A camera looks up through a round port in a machine's deck at small parts held above it. The port needs a clear cover against falling parts.

1. The port's bore is 92 mm. A ledge in it narrows to 86 mm and carries the cover.
2. A ring light, 90 mm outside, 60 mm inside and 130 g, must be held in the same port. It has two M3 threads, 76 mm apart across its centre, in its underside.
3. Two 2 mm cores leave the light downward, 38 mm from the centre, at right angles to the line of the threads.
4. The light's reflection must not reach the camera.
5. The cover lifts out for cleaning and bears a thumb's 50 N.
6. Yearly need: 120.

If the light stood below the cover, the cover would mirror it into the lens. So the cover lies on the ledge and the light stands on top, screwed from below.

The disc is 91.2 mm across. It drops in with 0.4 mm all round, and even when pushed to one side it still rests on 2.2 mm of ledge.

At 3 mm thick it is strong enough. With 50 N on a fingertip in the middle of the 86 mm opening, the stress is about 9 MPa, well below what acrylic bears.

Two 3.4 mm holes, 76 mm apart, take the light's screws, and a 6 mm hole at 38 mm lets both cores through. All three lie outside the light's 60 mm opening, so the camera's view stays clear.

The disc is laser-cut from clear acrylic sheet in one pass, holes included.

The part in OpenSCAD (millimetres):

```openscad
// Port window.
// Lies on the port's ledge and keeps dropped parts off the lens; the ring light stands on it, so that it can't mirror the light

$fn = 96;

BRACKET = 3;
PORT_BORE = 92;
RING_LIGHT_PITCH = 76;
RING_LIGHT_LEAD = [0, 38];
CLEAR_3 = 3.4;
eps = 0.01;

module hole(d, z0, z1, at = [0, 0]) {
    translate([at[0], at[1], z0 - eps])
        cylinder(d = d, h = z1 - z0 + 2 * eps);
}

module port_window() {
    difference() {
        cylinder(d = PORT_BORE - 0.8, h = BRACKET, $fn = 192);
        for (x = [-RING_LIGHT_PITCH / 2, RING_LIGHT_PITCH / 2])
            hole(CLEAR_3, 0, BRACKET, [x, 0]);
        hole(6, 0, BRACKET, RING_LIGHT_LEAD);
    }
}

port_window();
```
